A guard rail in front of a pallet conveyor is held by two horizontal 30 mm round rods. At the conveyor each rod meets an upright flange plate, 56 wide and 8 thick, and this part makes the joint between rod and plate.

- The rod stands square to the plate, with its centre on the plate's centreline and 35 above its lower edge. An M10 screw through the plate pulls on the rod's end.
- A person leaning on the guard pushes 250 N sideways, 720 mm out from the plate.
- Rod and plate are stainless steel; the floor is hosed at times.
- 50 a year.

Leaning on the guard gives 250 x 720 = 180 N m at the plate. A weld round the bare 30 mm rod would have to take all of it on a small ring. This collar moves the seam out to 50 mm, and for the same weld size the ring's section modulus grows with the diameter squared: 2.8 times.

It is a slice of 50 mm bar, 40 long, bored 30.25 right through. The rod slips in with a quarter of a millimetre of play and reaches the plate, so the M10 screw can pull it tight. A length of 1.3 rod diameters squares the rod up before welding.

On the 56 wide plate, 3 mm stay free on each side for the seam. Stainless 304 matches both neighbours, so they weld without trouble and none rusts first.

CAD program (FreeCAD, mm):

```python
"""Tie socket. Z runs along the horizontal rod, outward from the plate's face; the origin lies on that face, at the rod's centre."""

import FreeCAD as App
import Part
from FreeCAD import Vector

TIE = 30
SOCKET = 50
SOCKET_L = 40

socket = Part.makeCylinder(SOCKET / 2, SOCKET_L)
bore = Part.makeCylinder((TIE + 0.25) / 2, SOCKET_L)

result = socket.cut(bore)
Part.show(result)
```
